A drone's crossbar is clamped to each front leg by a split tee. You design the half with the screw heads. The other half mirrors yours across the split, follows your screw positions and takes the threads of 2.9 by 13 mm tapping screws.

The split plane holds both tubes' axes. The leg is 18 mm in diameter and passes straight through; it has no hole for us. The crossbar is 16 mm, meets the leg's axis at 70.5°, and ends 13 mm from it, where it needs a stop.

In a hard landing the bar pulls with up to 110 N. The joint sits low, in mud, wet crops and chemicals, and a crew must be able to open it with a screwdriver. Quantity: 6,000 a year.

With no hole in the leg, the tee has to hold by grip. Each half stops 0.3 mm short of the tubes' axes, so the screws squeeze the tubes before the halves can meet.

I mould it in PA6-GF30, which is stiff enough to keep the squeeze and does not corrode against the tubes. The split is also the mould's parting, so both beds come out in one draw.

The sleeve on the leg is 34 mm long with a 3 mm wall. The branch reaches 40 mm from the leg's axis and grips 27 mm of the bar. Beyond the bar's end its bed narrows to 13 mm, which makes the stop.

Three screws close it: two either side of the branch, both 20.7 mm from the leg's axis, and one behind the leg, so that the leg is squeezed from both sides. Their 3.2 mm holes run through bosses 6.2 mm high, joined by a flange.

CAD program (CadQuery, mm):

```python
"""Bar tee A."""

import math
import cadquery as cq

SPLIT = 0.3  # each half of a split clamp stops this short of its tube's axis
SKID_X = 228
SKID_Z = 17
LEG_D = 18
LEG_LEAN = 19.5
TEE_WALL, TEE_RUN, TEE_BRANCH, TEE_EAR_H, TEE_BOSS_H = 3, 34, 40, 3.3, 6.5
BAR_D = 16
BAR_Z = 73


def sin(angle):
    return math.sin(math.radians(angle))


def cos(angle):
    return math.cos(math.radians(angle))


def tan(angle):
    return math.tan(math.radians(angle))


def polar(r, angle):
    return (r * cos(angle), r * sin(angle))


def hull(circles):
    """A belt round circles (x, y, r), listed anticlockwise."""
    touch = lambda c, a: (c[0] + c[2] * cos(a), c[1] + c[2] * sin(a))
    pairs = list(zip(circles, circles[1:] + circles[:1]))
    ways = [math.degrees(math.atan2(q[1] - p[1], q[0] - p[0]) - math.acos((p[2] - q[2]) / math.dist(p[:2], q[:2]))) for p, q in pairs]
    belt = cq.Workplane("XY").moveTo(*touch(circles[0], ways[0]))
    for (p, q), a, b in zip(pairs, ways, ways[1:] + ways[:1]):
        belt = belt.lineTo(*touch(q, a)).threePointArc(touch(q, a + (b - a) % 360 / 2), touch(q, b))
    return belt.close()


BAR_HALF = SKID_X - (BAR_Z - SKID_Z) * tan(LEG_LEAN)
BAR_END = BAR_HALF - 13
CLEAR = 3.2


def tee_ears(branch_d, angle):
    """The two screws beside a tee's branch."""
    ears = []
    for side in (1, -1):
        along, across = 22 + side * (branch_d / 2 + 5) / tan(angle), -side * (branch_d / 2 + 5)
        ears.append((along * cos(angle) - across * sin(angle), along * sin(angle) + across * cos(angle)))
    return ears


BEHIND_RUN = (0, -LEG_D / 2 - 5)

angle = 90 - LEG_LEAN
branch_stop = BAR_HALF - BAR_END
ears = tee_ears(BAR_D, angle) + [BEHIND_RUN]
way = cq.Vector(*polar(1, angle), 0)

run_r, branch_r = LEG_D / 2 + TEE_WALL, BAR_D / 2 + TEE_WALL - 0.3
run = (
    cq.Workplane("XY")
    .polyline([(-TEE_RUN / 2 - 0.3, 0), (-TEE_RUN / 2, run_r), (TEE_RUN / 2, run_r), (TEE_RUN / 2 + 0.3, 0)])
    .close()
    .revolve(360, (0, 0, 0), (1, 0, 0))
)
branch = (
    cq.Workplane(cq.Plane(origin=(0, 0, 0), xDir=way, normal=(0, 0, 1)))
    .polyline([(0, 0), (0, branch_r), (TEE_BRANCH, branch_r), (TEE_BRANCH + 0.3, 0)])
    .close()
    .revolve(360, (0, 0, 0), (1, 0, 0))
)
flange = hull([*((x, y, 4.5) for x, y in ears[:2]), (*ears[2], 4.4)]).extrude(TEE_EAR_H, taper=2)
half = run.union(branch).union(flange)
for x, y in ears:
    half = half.union(cq.Workplane("XY").center(x, y).circle(7.2 / 2).extrude(TEE_BOSS_H, taper=2))

half = half.intersect(
    cq.Workplane("XY", origin=(0, 0, SPLIT)).box(200, 200, 50, centered=(True, True, False))
)

# The room for both tubes
half = half.cut(cq.Workplane("YZ").circle(LEG_D / 2).extrude(TEE_RUN, both=True))
for start, d in ((branch_stop, BAR_D), (0, BAR_D - 3)):
    plane = cq.Plane(origin=way * start, xDir=(0, 0, 1), normal=way)
    half = half.cut(cq.Workplane(plane).circle(d / 2).extrude(TEE_BRANCH))

half = half.cut(cq.Workplane("XY").pushPoints(ears).circle(CLEAR / 2).extrude(TEE_BOSS_H))

result = half
```
